- Shields the front and flanks of a robot's torso from door frames and rebar. Origin: the middle, at the hip axes; x left, y rearward, z up.
- Torso sides at x = ±104, underside at z = 98. M3 threads behind them at (y, z) = (-63, 109) and (59, 122). The torso's front leans forward, from y = -153 at the underside to y = -175 at z = 183. Its corners are bevelled: from x = ±57 back to the sides at y = -102 at the underside, and from x = ±59 back to y = -126 at z = 183.
- From the front: M3 threads at x = ±53, z = 20, y = -97, and at x = ±93, z = 109, y = -124.
- Two 100 mm drives lie fore and aft at x = ±105, z = 0, and reach forward to y = -145. A cable hood, 32 mm wide, stands on each, up to z = 60. Outside x = ±110 the frame that holds them rises to z = 63, from y = -97 to -72.
- Beside the hips, knee drives roll up and sweep 97.4 mm about (±105, 0, 0).
- Handle legs, 16 x 18 mm, at z = 148, y = -56 and 40. An 8 mm cable leaves each side at y = -84.5, z = 82.
- A depth camera, 84 x 24 x 24 mm, looks down at y = -130; M3 threads 74 mm apart. Its lead runs up into the torso.
- It must come off without taking the torso apart. 60 a year.

Shield and flanks are one piece, open to the rear, that slides on from the front. The handles pass through it, so they come off first. The camera's two screws come out too, from below, and it stays behind on its lead. The flanks stand 208.6 mm apart, 0.3 mm clear of the torso on each side. From y = -60 back their lower edge stays at z = 98, 0.6 mm above the knee drives' sweep.

The walls are 2.4 mm ASA, thinned to 2.1 mm behind the sunk face and 1.8 mm round the handles, tough enough for scrapes and cheap to replace. The piece is 236 x 249 x 194 mm, and a mould that size has no place at 60 a year. It is printed standing on its underside.

Eight M3 screws hold it: four from the front, deep in tubes that reach back to their threads, and two in each flank. Feet 5 mm thick carry the flank screws' clamping to the torso.

Openings of 50.8 mm radius clear the drives, 34 mm slots up to z = 61 clear their hoods, and an 11 mm notch lets each cable out. The camera stands on a 3 mm land in the floor, over a 64 x 16 mm window.

CAD program (build123d, mm):

```python
"""Front guard."""

from functools import cache
from build123d import *

HIP_X = 105  # roll axis and leg plane, from the middle
ROLL_Y = -77  # roll output face, ahead of the pitch axis
LINK = 300  # length of the cutting boxes, more than any cut needs
LEFT, RIGHT = SIDES = (1, -1)
CLEAR = {3: 3.4, 4: 4.5, 5: 5.5, 6: 6.6}
HEAD_ROOM = {3: 6.2, 4: 7.6, 5: 9.5}
CASE_R = 50
CAP_CROWN = -68
CAP_BAND = 32
HOOD_R = 60
WALL, SEAM = 2.4, 0.3
TUB_X, TUB_BOTTOM, TUB_TOP, TUB_REAR, TUB_EDGE = 104, 98, 255, 110, 11
BROW, BROW_SIDE, CHIN, CROWN = (59, -175, 183), (TUB_X, -126, 183), (57, -153, TUB_BOTTOM), (85, -104, TUB_TOP)
SHOULDER_Z, NAPE = 226, (96, 236)
TAIL = ((TUB_X, 62, TUB_BOTTOM), (TUB_X, 98, 135), (58, TUB_REAR, TUB_BOTTOM))
PANEL_SCREWS = [(-63, 109), (59, 122)]
PANEL_X, LEDGE = 118, (160, 170)  # the guard's flanks; the heights of their bevelled ledge's outer and inner edge
PANEL_REAR = [(83, 120), (62, TUB_BOTTOM)]
PANEL_HIP, PANEL_SWEEP, PANEL_NOTCH = (-71, 63.5), 11, 11  # the flank sweeps down to the frame behind the drives, and has a notch for the cable
GUARD_FRONT, GUARD_BOTTOM, GUARD_EDGE = -166, -25, 7
GUARD_CREASE, GUARD_CHIN, GUARD_PEAK, GUARD_HIP = (110, GUARD_FRONT, 76), (54, GUARD_FRONT, -9), (112, -98, 166), (PANEL_X, -128, 62)
GUARD_RECESS, GUARD_RECESS_DEPTH = [(80, 68), (46, 26)], 3
GUARD_UPPER, GUARD_LOWER = (93, 109), (53, 20)  # screws: x, z
GUARD_UPPER_SEAT = -128
HANDLE_Z = 148
HANDLE_LEGS = (-56, 40)
HANDLE_BAR = 16
HANDLE_H = 18
HANDLE_EDGE = 5
HANDLE_FIELD = (26, 30, 0.6)  # sunk into the panel round each leg
BULK_REAR = -72
BULK_T = 25
BULK_FRONT = BULK_REAR - BULK_T
HARNESS_Z = 82
CHASSIS_X = 97
DEPTH_CAMERA, DEPTH_CAMERA_Y, DEPTH_CAMERA_SEAT = (84, 24, 24), -130, 3  # on a land in the guard's floor


def chamfered(corners):
    """The points of a closed outline whose corners are (a, b) or (a, b, chamfer)."""
    points = []
    for before, corner, after in zip([corners[-1], *corners], corners, [*corners[1:], corners[0]]):
        here = Vector(corner[:2])
        ends = [here + (Vector(to[:2]) - here).normalized() * corner[2] for to in (before, after)] if len(corner) > 2 else [here]
        points += [(p.X, p.Y) for p in ends]
    return points


def half_section(corners):
    """The sketch of a round piece from its (radius, z) corners."""
    return Face(Wire.make_polygon([(r, 0, z) for r, z in chamfered(corners)]))


def rounded(face, corners):
    """The face with a radius at each corner (x, y, radius)."""
    for x, y, radius in corners:
        if radius:
            face = face.fillet_2d(radius, [face.vertices().sort_by_distance((x, y, 0))[0]])
    return face


def outline(corners):
    """A sketch through corners (x, y) or (x, y, radius)."""
    face = Face(Wire.make_polygon([c[:2] for c in corners]))
    return rounded(face if face.normal_at().Z > 0 else -face, [c for c in corners if len(c) > 2])


def cut_round(steps):
    """Cuts a round hole down from each place in use; steps are (radius, depth)."""
    corners = [(0, 0), *[(r, -depth) for r, depth in steps]]
    add(Solid.revolve(half_section(corners + [(0, corners[-1][1])] * bool(corners[-1][0])), 360, Axis.Z), mode=Mode.SUBTRACT)


def plain_hole(d, depth):
    cut_round([(d / 2, 0), (d / 2, depth)])


def counterbore(d, sink, depth):
    cut_round([(HEAD_ROOM[d] / 2, 0), (HEAD_ROOM[d] / 2, sink), (CLEAR[d] / 2, sink), (CLEAR[d] / 2, depth)])


UP = (Align.CENTER, Align.CENTER, Align.MIN)
DOWN = (Align.CENTER, Align.CENTER, Align.MAX)


def facing(at, way, across=None):
    """A place whose z points that way."""
    return Location(Plane(origin=at, z_dir=way, x_dir=across) if across else Plane(origin=at, z_dir=way))


def band(points, axis_plane, reach=400):
    """A tool body: the outline in that plane, drawn out to both sides."""
    return Solid.extrude(axis_plane.offset(-reach) * outline(points), axis_plane.z_dir * 2 * reach)


def facet(a, b, c, inside):
    """The plane through three corners, looking outward."""
    normal = (Vector(b) - Vector(a)).cross(Vector(c) - Vector(a)).normalized()
    return Plane(origin=a, z_dir=normal if normal.dot(Vector(a) - Vector(inside)) > 0 else -normal)


def along_x(a, b):
    """Corners of a facet that runs across the robot, from two (y, z)."""
    return (0, *a), (1, *a), (0, *b)


def along_y(a, b):
    """Corners of a facet that runs fore and aft, from two (x, z)."""
    return (a[0], 0, a[1]), (a[0], 1, a[1]), (b[0], 0, b[1])


TUB_SIDE, TUB_BACK = along_y((TUB_X, 0), (TUB_X, 1)), along_x((TUB_REAR, 0), (TUB_REAR, 1))
TUB_FACETS = (
    TUB_SIDE, along_y((0, TUB_TOP), (1, TUB_TOP)), along_y((0, TUB_BOTTOM - 20), (1, TUB_BOTTOM - 20)),
    along_x(BROW[1:], CHIN[1:]), along_x(BROW[1:], CROWN[1:]), (BROW, BROW_SIDE, CHIN), (BROW, BROW_SIDE, CROWN),
    along_y((TUB_X, SHOULDER_Z), CROWN[::2]), TUB_BACK, along_x((TUB_REAR, NAPE[1]), (NAPE[0], TUB_TOP)), TAIL,
)  # fmt: skip
GUARD_FACETS = (
    along_y((PANEL_X, 0), (PANEL_X, 1)), along_y((PANEL_X, LEDGE[0]), (TUB_X, LEDGE[1])), along_y((0, GUARD_BOTTOM), (1, GUARD_BOTTOM)),
    along_x((GUARD_FRONT, 0), (GUARD_FRONT, 1)), along_x(GUARD_CREASE[1:], GUARD_PEAK[1:]), along_x(PANEL_REAR[0], (PANEL_REAR[0][0], LEDGE[0])), along_x(*PANEL_REAR),
    along_x(GUARD_CHIN[1:], (GUARD_FRONT + 20, GUARD_BOTTOM)), (GUARD_CREASE, GUARD_CHIN, GUARD_HIP),
    (GUARD_CREASE, GUARD_PEAK, (PANEL_X, GUARD_FRONT + 14, GUARD_CREASE[2])),
)  # fmt: skip
FACE_ORDER = Axis((0, 0, 0), (1, 2.3, 3.7))     # askew to every facet


@cache
def faceted(facets, inside, edge, inset):
    """A block cut to its facets on both sides, with rounded edges, and smaller all round by inset."""
    with BuildPart(mode=Mode.PRIVATE) as block:
        Box(600, 600, 600)
        for corners in {tuple((s * x, y, z) for x, y, z in corners): None for corners in facets for s in SIDES}:
            split(bisect_by=facet(*corners, inside).offset(-edge), keep=Keep.BOTTOM)
        offset(amount=edge - inset, kind=Kind.ARC)
    return Part() + Solid(Shell(block.faces().sort_by(FACE_ORDER)))     # the offset leaves its faces in no fixed order


def tub(inset=0):
    return faceted(TUB_FACETS, (0, 0, 180), TUB_EDGE, inset)


def guard_body(inset=0):
    return faceted(GUARD_FACETS, (0, -120, 70), GUARD_EDGE, inset)


def on_side(x, spots):
    """Places that look outward, on both sides of the torso."""
    return [facing((s * x, y, z), (s, 0, 0), (0, 1, 0)) for s in SIDES for y, z in spots]


def on_front(y, spot):
    return [facing((s * spot[0], y, spot[1]), (0, -1, 0), (1, 0, 0)) for s in SIDES]


def handle_ports(x):
    with Locations(*on_side(x, [(y, HANDLE_Z) for y in HANDLE_LEGS])):
        add(Solid.extrude(outline([(s * (HANDLE_BAR / 2 + SEAM), t * (HANDLE_H / 2 + SEAM), HANDLE_EDGE) for s, t in ((1, 1), (-1, 1), (-1, -1), (1, -1))]), (0, 0, CHASSIS_X - x)), mode=Mode.SUBTRACT)


GUARD_GRIP, PANEL_GRIP = 5, 5
DEPTH_CAMERA_AT = Pos(0, DEPTH_CAMERA_Y, GUARD_BOTTOM + DEPTH_CAMERA_SEAT)
DEPTH_CAMERA_SCREWS = [(s * (DEPTH_CAMERA[0] / 2 - 5), 0) for s in SIDES]


def guard_recess(inset):
    """The sunk panel in the guard's face; it runs out at the top."""
    (wide, top), (narrow, low) = GUARD_RECESS
    deep = GUARD_RECESS_DEPTH
    with BuildPart(mode=Mode.PRIVATE) as recess:
        for y, grow in ((GUARD_FRONT - 1 + inset, deep + inset), (GUARD_FRONT + deep + inset, inset - 1)):
            with BuildSketch(Plane.XZ.offset(-y)):
                add(outline([(wide + grow, top), (-wide - grow, top), (-narrow - grow / 2, low - grow), (narrow + grow / 2, low - grow)]))
        loft()
        split(bisect_by=facet(*along_x((GUARD_FRONT + inset, top), (GUARD_FRONT + deep + inset, low)), (0, 0, 0)))
    return recess.part


@cache
def make_front_guard():
    """Shield and both flanks in one piece; it slides on from the front."""
    (hip_y, hip_z), gap = PANEL_HIP, 2 * (TUB_X + SEAM)
    with BuildPart() as guard:
        with BuildPart(mode=Mode.PRIVATE) as room:
            add(guard_body(WALL))
            add(guard_recess(WALL - 0.3), mode=Mode.SUBTRACT)
            with Locations(*on_front(BULK_FRONT, GUARD_LOWER)):
                Cylinder(4.8, 80, align=UP, mode=Mode.SUBTRACT)
            with Locations(*on_front(GUARD_UPPER_SEAT + 4, GUARD_UPPER)):
                Cylinder(4.8, 40, align=UP, mode=Mode.SUBTRACT)
            with Locations(*on_side(TUB_X, PANEL_SCREWS)):
                Cylinder(5, PANEL_X - TUB_X, align=UP, mode=Mode.SUBTRACT)
            with Locations((0, hip_y + PANEL_SWEEP, TUB_BOTTOM + WALL)):  # the flanks' lower rim
                Box(2 * PANEL_X, LINK, LINK, align=(Align.CENTER, Align.MIN, Align.MAX), mode=Mode.SUBTRACT)
        add(guard_body())
        add(room.part, mode=Mode.SUBTRACT)
        add(guard_recess(0), mode=Mode.SUBTRACT)
        split(bisect_by=Plane.XY.offset(LEDGE[1] - 1), keep=Keep.BOTTOM)  # a land on the ledge's inner edge
        with Locations((0, BULK_FRONT, 0)):
            Box(gap, LINK, 2 * LINK, align=(Align.CENTER, Align.MIN, Align.CENTER), mode=Mode.SUBTRACT)
        under = [(BULK_FRONT, -CASE_R), (BULK_FRONT, hip_z), (hip_y, hip_z, 4), (hip_y, TUB_BOTTOM, PANEL_SWEEP), (TUB_REAR, TUB_BOTTOM), (TUB_REAR, -CASE_R)]
        add(band(under, Plane.YZ), mode=Mode.SUBTRACT)
        with BuildSketch(Plane.YZ), Locations((BULK_REAR, HARNESS_Z)):
            SlotCenterToCenter(BULK_T, PANEL_NOTCH)
        extrude(amount=PANEL_X, both=True, mode=Mode.SUBTRACT)
        handle_ports(PANEL_X)
        with BuildSketch(*[Plane(p) for p in on_side(PANEL_X, [(y, HANDLE_Z - 1) for y in HANDLE_LEGS])]):
            RectangleRounded(*HANDLE_FIELD[:2], 2)
        extrude(amount=-HANDLE_FIELD[2], mode=Mode.SUBTRACT)
        with BuildPart(mode=Mode.SUBTRACT):  # the notch where the torso rises out of it
            add(tub(-SEAM))
            split(bisect_by=Plane.XY.offset(TUB_BOTTOM - SEAM))
            with Locations(*on_front(GUARD_UPPER_SEAT + 4, GUARD_UPPER)):
                Cylinder(4.8, 40, align=UP, mode=Mode.SUBTRACT)
        with Locations(*on_side(TUB_X, PANEL_SCREWS)):  # feet that bear on the torso's sides
            Cylinder(5, PANEL_GRIP, align=UP)
        with Locations(*on_side(PANEL_X, PANEL_SCREWS)):
            counterbore(3, PANEL_X - TUB_X - PANEL_GRIP, PANEL_X - TUB_X)
        with Locations(*on_front(BULK_FRONT, (HIP_X, 0))):  # room for the roll actuators
            Cylinder(CASE_R + 0.8, BULK_FRONT - ROLL_Y - CAP_CROWN + 1, align=UP, mode=Mode.SUBTRACT)
            Box(2 * CASE_R + 12, -GUARD_BOTTOM - WALL - 1.1, BULK_FRONT - ROLL_Y - CAP_CROWN + 1, align=(Align.CENTER, Align.MAX, Align.MIN), mode=Mode.SUBTRACT)
            Box(CAP_BAND + 2, 2 * HOOD_R + 2, BULK_FRONT - ROLL_Y - CAP_CROWN + 1, align=UP, mode=Mode.SUBTRACT)
        with Locations(*on_front(GUARD_FRONT, GUARD_LOWER)):
            counterbore(3, BULK_FRONT - GUARD_FRONT - GUARD_GRIP, BULK_FRONT - GUARD_FRONT)
        with Locations(*on_front(GUARD_FRONT, GUARD_UPPER)):
            counterbore(3, GUARD_UPPER_SEAT + 4 - GUARD_FRONT - GUARD_GRIP, GUARD_UPPER_SEAT + 4 - GUARD_FRONT)
        with Locations(DEPTH_CAMERA_AT):
            Box(*DEPTH_CAMERA[:2], DEPTH_CAMERA_SEAT - WALL, align=DOWN)
            with Locations(*DEPTH_CAMERA_SCREWS):
                plain_hole(CLEAR[3], DEPTH_CAMERA_SEAT)
        with BuildSketch(Plane(DEPTH_CAMERA_AT)):
            SlotOverall(DEPTH_CAMERA[0] - 20, DEPTH_CAMERA[1] - 8)
        extrude(amount=-DEPTH_CAMERA_SEAT, mode=Mode.SUBTRACT)
    return guard.part


result = make_front_guard()
```
